- Steel core sheet of a ten-pole rotor: it carries the magnets and passes their torque to the shaft.
- Shaft: 16.02 mm seat, with a keyway 3 mm wide whose floor lies 7.2 mm from the axis.
- Magnets: ten in a row, each spanning 33°, with an inner radius of 11.47 mm that includes 0.02 mm for the bond. They need locating round the core while the adhesive cures.
- Two rows, each 8.4 mm long, stand 3° apart about the shaft. Each row has its own pack of sheets, ended by a separate closing sheet.
- A pack can come out 0.2 mm short, and must still be as long as its magnets.
- Peak torque 2.23 N m over both packs; 6000 rpm.
- Needed: 9.6 million a year, preferably from one die.

One die can serve both rows if the sheet is deliberately unsymmetrical. Ten ribs on the rim stand 1.5° off symmetry about the key. Turning the second pack over puts its ribs 1.5° off the other way, which makes the 3° between rows.

The sheet is 0.35 mm M270-35A, blanked and stacked in the die. Twenty-four of these and a closing sheet make 8.75 mm, so a pack 0.2 mm short still covers 8.4 mm of magnet.

The ribs are 0.5 mm wide and 0.4 mm high. The magnets leave 0.6 mm between them at that radius, so each rib spaces them with a little play for adhesive.

A nose 2.95 mm wide reaches 0.6 mm into the 16 mm bore and runs in the keyway. If the press fit carried nothing, peak torque would put 2230 / (50 x 7.7) = 6 N on each sheet's nose. Four 1.2 mm pegs lie at 9.7 mm radius, in the middle of the ring.

The part in FreeCAD (millimetres):

```python
"""Rotor lamination."""

import math
import FreeCAD as App
import Part
from FreeCAD import Vector

SHEET = 0.35
PEG_D = 1.2
PEG_H = 0.2
PEG_PRESS = 0.02
POLES, SKEW = 10, 3  # half a cogging period between the rows
CORE_D = 22.9
CORE_BORE = 16
KEY_W, KEY_H = 0.5, 0.4  # ribs that space the magnets
KEYWAY_W = 3
NOSE_H = 0.6
NOSE_PLAY = 0.05
ROTOR_PEG_R, ROTOR_PEG_COUNT = 9.7, 4


def polar(radius, degrees):
    return radius * math.cos(math.radians(degrees)), radius * math.sin(math.radians(degrees))


ROTOR_PEGS = [polar(ROTOR_PEG_R, (k + 0.5) * 360 / ROTOR_PEG_COUNT) for k in range(ROTOR_PEG_COUNT)]


def rotor_sheet():
    """The ribs stand half the skew off symmetry about the nose, so that a pack that is turned over gives the second row."""
    origin, axis = Vector(0, 0, 0), Vector(0, 0, 1)
    core = Part.makeCylinder(CORE_D / 2, SHEET)
    rib = Part.makeBox(2 * KEY_H, KEY_W, SHEET, Vector(CORE_D / 2 - KEY_H, -KEY_W / 2, 0))
    ribs = [rib.rotated(origin, axis, k * 360 / POLES) for k in range(POLES)]
    body = core.multiFuse(ribs).removeSplitter().rotated(origin, axis, -SKEW / 2)

    # the seam of the bore lies under the nose
    bore = Part.makeCylinder(CORE_BORE / 2, SHEET).rotated(origin, axis, 90)
    body = body.cut(bore)

    nose_w = KEYWAY_W - NOSE_PLAY
    nose = Part.makeBox(nose_w, 2 * NOSE_H, SHEET, Vector(-nose_w / 2, CORE_BORE / 2 - NOSE_H, 0))
    corners = [e for e in nose.Edges if e.BoundBox.ZLength > SHEET / 2]
    nose = nose.makeFillet(SHEET / 2, corners)
    return body.fuse(nose).removeSplitter()


sheet = rotor_sheet()
pegs = ROTOR_PEGS

sockets = [Part.makeCylinder(PEG_D / 2, PEG_H, Vector(x, y, 0)) for x, y in pegs]
studs = [Part.makeCylinder((PEG_D + PEG_PRESS) / 2, PEG_H, Vector(x, y, SHEET)) for x, y in pegs]
lamination = sheet.cut(sockets).multiFuse(studs).removeSplitter()

result = lamination
Part.show(result)
```
